The brand's name goes on top of a model car servo, on a flat moulded field of glass-filled nylon. Measured from the field's front edge, the field runs 11.9 mm back to a shallow groove, and it is about 19 mm wide between rounded edges. Its two front corners have a radius of 4.5 mm. Beyond the front edge the surface slopes away at 24 degrees.

The label must stay down when owners wipe off mud and grease, and must not bridge an edge or the groove. It is placed by hand after the final test. The brand wants at least 10 x 16 mm to print on. Quantity: 50,000 a year.

Film that bridges an edge or groove gets lifted by the first wipe, so the label stays inside the field all round. At 11.2 x 17.8 mm it leaves 0.35 to 0.4 mm at front and back and about 0.6 mm at each side, enough for placing by hand.

The front corners have a 3 mm radius and follow the field's own. The rear ones have 0.5 mm, since a sharp corner is where peeling starts.

At the front, a 4 mm radius would cut into the brand's print area: even set against the rear edge, a full 10 x 16 mm rectangle would run 0.18 mm off the film at both corners. At 3 mm the rectangle fits, with 0.2 mm to spare there, and the film still stays 0.3 mm inside the field's corners.

I choose self-adhesive polyester film, 0.2 mm thick. Paper would soak up water and grease. A steel-rule die cuts the outline in one stroke, and the radii cost nothing extra in the die.

The model, in OpenSCAD:

```openscad
// Label. x runs back from the middle of its front edge, which lies 0.4 mm behind the field's front edge; z = 0 is the adhesive face.

$fn = 96;

label_l = 11.2;
label_w = 17.8;
label_r = [3, 0.5];  // front, where a 10 x 16 print area must fit, and rear
label_t = 0.2;

module film() {
    hull()
        for (side = [-1, 1]) {
            translate([label_r[0], side * (label_w / 2 - label_r[0])])
                circle(label_r[0]);
            translate([label_l - label_r[1], side * (label_w / 2 - label_r[1])])
                circle(label_r[1]);
        }
}

linear_extrude(label_t)
    film();
```
